An autoclave door is locked by two hooks, and each hook turns on an upright pin that passes through two beam cheeks, 10 mm thick and 25 mm apart, with 14 mm holes. The hook between them is 16 mm thick with a 14 mm bore, swings 44 degrees, and loads the pin with 18.2 kN at 2.8 bar and 27.3 kN in the proof test. Above the beam the pin also leads the door's cover: a 2 mm plate with a slot 10.6 mm wide has its underside 7.5 mm above the upper cheek, is lowered there from 8 mm higher, slides along the pin and passes on up to 70 N of hand force. The pin goes in from above, must come out for service, and sits in damp air beside a door at 134 °C; we need 800 a year.

Bending decides the material. With the cheeks bearing at their middles, the proof load gives 13,650 × (17.5 − 4) / (π × 13.95³ / 32) = 690 MPa, far beyond soft stainless. I take 420, hardened, which also stands the damp without plating.

The pin is turned from both ends and ground to 13.95 mm, so the hook has 0.05 mm of play. A head of 20 × 3 mm rests on the upper cheek. Below the lower cheek, after 0.8 mm, comes a groove of 12 mm diameter for a retaining clip, so the pin can be drawn again.

The cover's guide is a 10 mm stub on top of the head, in one piece with the pivot. It ends 13.5 mm above the cheek. That is 4 mm beyond the seated plate, yet 2 mm below the plate while the cover is still held 8 mm up, so the cover can come in from the front. A 1 mm chamfer leads the stub into the slot.

The part in FreeCAD (millimetres):

```python
"""Guide pin."""

import FreeCAD as App
import Part
from FreeCAD import Vector

FORK_H = 45
PIN_D = 13.95
GUIDE_D = 10
GUIDE_DZ = 30


def stack(z, *steps):
    """Round steps (diameter, end) along z."""
    parts = []
    for d, end in steps:
        parts.append(Part.makeCylinder(d / 2, end - z, Vector(0, 0, z)))
        z = end
    return parts[0].multiFuse(parts[1:]).removeSplitter()


HEAD_D, HEAD_H, CLIP_D, CLIP_W, PIN_L = 20, 3, 12, 1.35, FORK_H + 6  # groove for DIN 6799 size 12
CLIP_Z, GUIDE_H = -FORK_H - 0.8 - CLIP_W, GUIDE_DZ + 6 - FORK_H / 2

pin = stack(-PIN_L, (PIN_D, CLIP_Z), (CLIP_D, CLIP_Z + CLIP_W), (PIN_D, 0), (HEAD_D, HEAD_H), (GUIDE_D, GUIDE_H))
ends = [e for e in pin.Edges if min(abs(e.CenterOfMass.z + PIN_L), abs(e.CenterOfMass.z - GUIDE_H)) < 1e-4]

result = pin.makeChamfer(1, ends)
Part.show(result)
```
